We need a cover over the left drive wheel of a robotic lawn mower, to stop mud and grass from being flung up and to keep hands off the lugs. Measure from the ground under the rear axle: x forward, y left, z up.

The tyre is 260 mm across, centred at z = 130, and runs from y = 176 to 232. It turns at 40 rpm. The rear body offers a flat flange whose top is at z = 198. Two 4.2 mm screws go down into it at x = -85 and x = 50, both at y = 158.5, and the same screws press the body's lid on to its seal. The front body starts at x = 104 and rolls 10° each way. Nothing may stand out beyond y = 255.

It sees rain, sun, stones and rough handling by rental crews. 4,000 a year.

The guard hangs from one side only and gets knocked, so I mould it in PP, which bends and comes back. The skin is 2.5 mm thick.

Behind the axle it follows a 140 mm radius about the wheel's centre. That leaves 7.5 mm over the tyre for mud. Ahead of the axle the crown flattens to a 260 mm radius and ends at x = 82, 22 mm short of the rolling front body. A lip along the edge reaches in to a 133 mm radius. It stiffens the open side and still clears the tyre by 3 mm.

The inner wall stands at y = 165 and runs down to a 3 mm web, which lies on the flange at z = 198. Two 4.5 mm holes take the screws, so the web also spreads their force along the lid's edge. The outer face ends at y = 231, inside the tyre's own width.

The part in build123d (millimetres):

```python
"""Left mudguard."""

import math
from build123d import *

WALL = 3
CLEAR = 4.5
LUG_OUT = 11.5
WHEEL_R = 130
AXLE_Z = WHEEL_R
TUB_RIM = 195
TUB_REAR = -128
TUB_FRONT = 86
TUB_Y = 147
TUB_LUGS = [(TUB_REAR - LUG_OUT, 70, 180), (-85, TUB_Y + LUG_OUT, 90), (50, TUB_Y + LUG_OUT, 90), (TUB_FRONT + LUG_OUT, 92, 0)]  # x, y, heading
MUDGUARD_R, MUDGUARD_YS, MUDGUARD_TIP, MUDGUARD_TAIL, MUDGUARD_LIP = 140, (165, 231), 82, 158, 7


def outline(corners, grow=0):
    """The face inside corners (x, y, radius), with every side moved out by grow."""
    if sum(a[0] * b[1] - a[1] * b[0] for a, b in zip(corners, corners[1:] + corners[:1])) < 0:
        corners = corners[::-1]
    points, turns = [Vector(*c[:2]) for c in corners], []
    for k, corner in enumerate(corners):
        u, v = (points[k] - points[k - 1]).normalized(), (points[(k + 1) % len(points)] - points[k]).normalized()
        half = math.atan2(u.cross(v).Z, u.dot(v)) / 2
        at = points[k] + Vector(u.Y + v.Y, -u.X - v.X) * (grow / (1 + u.dot(v)))
        radius = max(corner[2] + (grow if half > 0 else -grow), 0.5) if corner[2:] and corner[2] else 0
        reach = radius * math.tan(abs(half))
        turns.append((at - u * reach, at + (v - u).normalized() * radius * (1 / math.cos(half) - 1), at + v * reach) if radius else (at,))
    edges = [Edge.make_line(turns[k - 1][-1], turn[0]) for k, turn in enumerate(turns)] + [Edge.make_three_point_arc(*turn) for turn in turns if turn[1:]]
    face = Face(Wire(edges))
    return face if face.normal_at().Z > 0 else -face


def prism(corners, z0, z1, draft=0, grow=0):
    """The outline at z0, extruded to z1; it narrows by draft degrees on the way."""
    solid = Solid.extrude(Pos(0, 0, z0) * outline(corners, grow), (0, 0, z1 - z0))
    walls = [f for f in solid.faces() if abs(f.normal_at().Z) < 0.5]
    return solid.draft(walls, Plane(origin=(0, 0, z0), z_dir=(0, 0, z1 - z0)), draft) if draft else solid


def lengthwise(corners, x0, x1, grow=0, draft=0):
    """A front view (y, z, radius) extruded from x0 to x1."""
    return Plane.YZ * prism(corners, x0, x1, draft, grow)


def turned(corners):
    """A section (radius, z, corner radius) revolved about Z."""
    return Solid.revolve(Plane.XZ * outline(corners), 360, Axis.Z)


def peg(d, root, tip, draft=0):
    """A round from z = root to z = tip, d across at its tip."""
    return turned([(0, root), (d / 2 + abs(tip - root) * math.tan(math.radians(draft)), root), (d / 2, tip), (0, tip)])


def softened(solid, radius, way):
    """Rounds the edges where the skin that looks up (way = 1) or down (-1) meets the walls."""
    skin = [f for f in solid.faces() if way * f.normal_at().Z > 0.15]
    return solid.fillet(radius, [e for f in skin for e in f.edges() if sum(e in g.edges() for g in skin) == 1 and any(e in g.edges() for g in solid.faces() if abs(g.normal_at().Z) < 0.15)])


def common(first, second):
    return (first & second).solids()[0]


def mudguard_side(inset, y0=-300, y1=300):
    """The side view: an arc round the tyre that flattens ahead of the axle."""
    r, flat = MUDGUARD_R - inset, 260 - inset
    arc = Edge.make_circle(r, Plane(origin=(0, AXLE_Z)), 90, 176)
    lead = Edge.make_circle(flat, Plane(origin=(0, AXLE_Z + r - flat)), 64, 90)
    tail, tip, low = arc @ 1, lead @ 0, AXLE_Z - 20
    face = Face(Wire([lead, arc, *Wire.make_polygon([tail, (tail.X, low), (tip.X, low), tip], close=False).edges()]))
    return Solid.extrude(Plane.XZ.offset(-y0) * face, (0, y1 - y0, 0))


def mudguard_body(inset):
    inner, outer = MUDGUARD_YS
    plan = [(-160, inner), (MUDGUARD_TIP, inner, 8), (MUDGUARD_TIP, outer, 36), (-160, outer)]
    return softened(common(prism(plan, MUDGUARD_TAIL, 290, 1, -inset), mudguard_side(inset)), 5 - inset, 1)


def mudguard_relief(grow=0):
    """What is left open for the tyre, under the lips and beside the web."""
    foot, inner = TUB_RIM + WALL, MUDGUARD_YS[0]
    return common(mudguard_side(MUDGUARD_LIP - grow), lengthwise([(100, 120), (300, 120), (300, 300), (inner + 11, 300), (inner + 7, foot), (100, foot)], -200, 200, grow))


side = 1

foot, (first, second) = TUB_RIM + WALL, [lug[:2] for lug in TUB_LUGS[1:3]]
with BuildPart() as guard:
    add(mudguard_body(0))
    add([mudguard_body(2.5), mudguard_relief()], mode=Mode.SUBTRACT)
    add(prism([(first[0] - 10, first[1] - 8, 4), (second[0] + 10, first[1] - 8, 4), (second[0] + 10, MUDGUARD_YS[0] + 2), (first[0] - 10, MUDGUARD_YS[0] + 2)], foot, foot + WALL, 1))
    with Locations(first, second):
        add(peg(CLEAR, foot, foot + WALL), mode=Mode.SUBTRACT)
    if side < 0:
        mirror(about=Plane.XZ, mode=Mode.REPLACE)

result = guard.part
```
